- Closes the tail of a small loader's hull, and is the seat for its bolted rear panel.
- Datum: the machine's centre line and the top of the floor.
- It stands on the floor. The top frame, 6 mm thick, butts against its inner face with its upper side at 407 mm.
- Two hull sides end against the inner face, each from 298 to 310 mm off centre.
- Corner frames meet its side edges at 409.6 mm off centre.
- Ten M8 panel screws: 0, 198 and 396 mm to each side, at heights 25 and 394 mm.
- The panel carries a camera at 360 mm height, whose lead comes through here. The battery behind should be within reach.
- Only the front of each screw is accessible.
- 40 a year.

Flat plate does everything here: S235, 8 mm thick, laser-cut to 819 × 407 mm and welded in. The thickness gives the M8 screws one diameter of thread, so no nuts are needed behind.

The window is 546 mm wide and 330 mm high, with 20 mm corner radii. Its sides stop 25 mm short of the hull sides, so those end on solid plate with room for a weld on each face. It reaches from 47 to 377 mm, which lets the camera's lead straight through and opens the view to the battery.

That leaves a bar of 30 mm above and 47 mm below. The upper screws sit 13 mm from the top edge and 17 mm from the window. The uprights are 137 mm wide and tie the hull sides to the corner frames.

The part in build123d (millimetres):

```python
"""Rear frame. x runs across from the centre line and y up from the ground: the top of the floor lies at y = 158."""

import math
from build123d import *

HULL_IN = 298
FLOOR_Z = 150
FLOOR_T = 8
FLOOR_TOP = FLOOR_Z + FLOOR_T
HALF_W = 500
PANEL_T = 3
LID_Z = 567
HOUSING_REAR = 645
CORNER = 85
LID_GAP = 2
TOP_T = 6
RAIL_T = 8
RAIL_INSET = PANEL_T + LID_GAP
TOP_Z = LID_Z - LID_GAP - TOP_T
SCREW_ROWS = (552, 368, 183)


def polar(at, length, angle):
    return (at[0] + length * math.cos(math.radians(angle)), at[1] + length * math.sin(math.radians(angle)))


def heading(a, b):
    return math.degrees(math.atan2(b[1] - a[1], b[0] - a[0]))


def tangents(discs):
    """Start, end and heading of the straight from each disc (x, y, r) to the next, anticlockwise."""
    runs = []
    for a, b in zip(discs, discs[1:] + discs[:1]):
        way = heading(a, b) + math.degrees(math.asin((a[2] - b[2]) / math.dist(a[:2], b[:2])))
        runs.append((polar(a, a[2], way - 90), polar(b, b[2], way - 90), way))
    return runs


def wrapped(*discs):
    """The outline drawn taut round discs (x, y, r), anticlockwise: a negative r is a hollow, none a corner."""
    discs = [(*disc, 0)[:3] for disc in discs]
    runs, edges = tangents(discs), []
    for disc, (_, arrives, way_in), (leaves, end, way_out) in zip(discs, runs[-1:] + runs, runs):
        if disc[2]:
            sweep = (way_out - way_in) % 360 if disc[2] > 0 else -((way_in - way_out) % 360)
            edges.append(Edge.make_three_point_arc(arrives, polar(disc, disc[2], way_in + sweep / 2 - 90), leaves))
        edges.append(Edge.make_line(leaves, end))
    return Face(Wire(edges))


def bend_angle(before, at, after):
    return (heading(at, after) - heading(before, at) + 180) % 360 - 180


def outline(*points):
    """A polygon (x, y) whose corners with a third number are rounded to that radius."""
    if sum(a[0] * b[1] - a[1] * b[0] for a, b in zip(points, points[1:] + points[:1])) < 0:
        points = points[::-1]
    discs = []
    for before, at, after in zip(points[-1:] + points, points, points[1:] + points[:1]):
        turn = bend_angle(before, at, after)
        radius = math.copysign((*at, 0)[2], turn)
        discs.append((*polar(at, radius / math.cos(math.radians(turn / 2)), heading(before, at) + turn / 2 + 90), radius))
    return wrapped(*discs)


def rounded(at, width, height, radius):
    return outline(*[(at[0] + x * width / 2, at[1] + y * height / 2, radius) for x, y in ((-1, -1), (1, -1), (1, 1), (-1, 1))])


REAR_SCREWS = [(y, z) for y in (-396, -198, 0, 198, 396) for z in SCREW_ROWS[::2]]


def housing_corner(inset):
    """The two corners of the right rear chamfer in plan, that far inside the panels' outer faces."""
    cut = inset * math.tan(math.radians(22.5))
    return (HOUSING_REAR - CORNER - cut, HALF_W - inset), (HOUSING_REAR - inset, HALF_W - CORNER - cut)


RAIL_CORNER = housing_corner(RAIL_INSET + RAIL_T)  # side and rear frames meet at their inner edges, and the vee between them is welded tight
REAR_HALF = RAIL_CORNER[1][1]
RAIL_TOP = TOP_Z + TOP_T
REAR_WINDOW = ((0, 370), 2 * HULL_IN - 50, 330, 20)

with BuildPart() as frame:
    with BuildSketch():
        with Locations((0, FLOOR_TOP)):
            Rectangle(2 * REAR_HALF, RAIL_TOP - FLOOR_TOP, align=(Align.CENTER, Align.MIN))
        add(rounded(*REAR_WINDOW), mode=Mode.SUBTRACT)
        with Locations(*REAR_SCREWS):
            Circle(8 / 2, mode=Mode.SUBTRACT)
    extrude(amount=RAIL_T)

result = frame.part
```
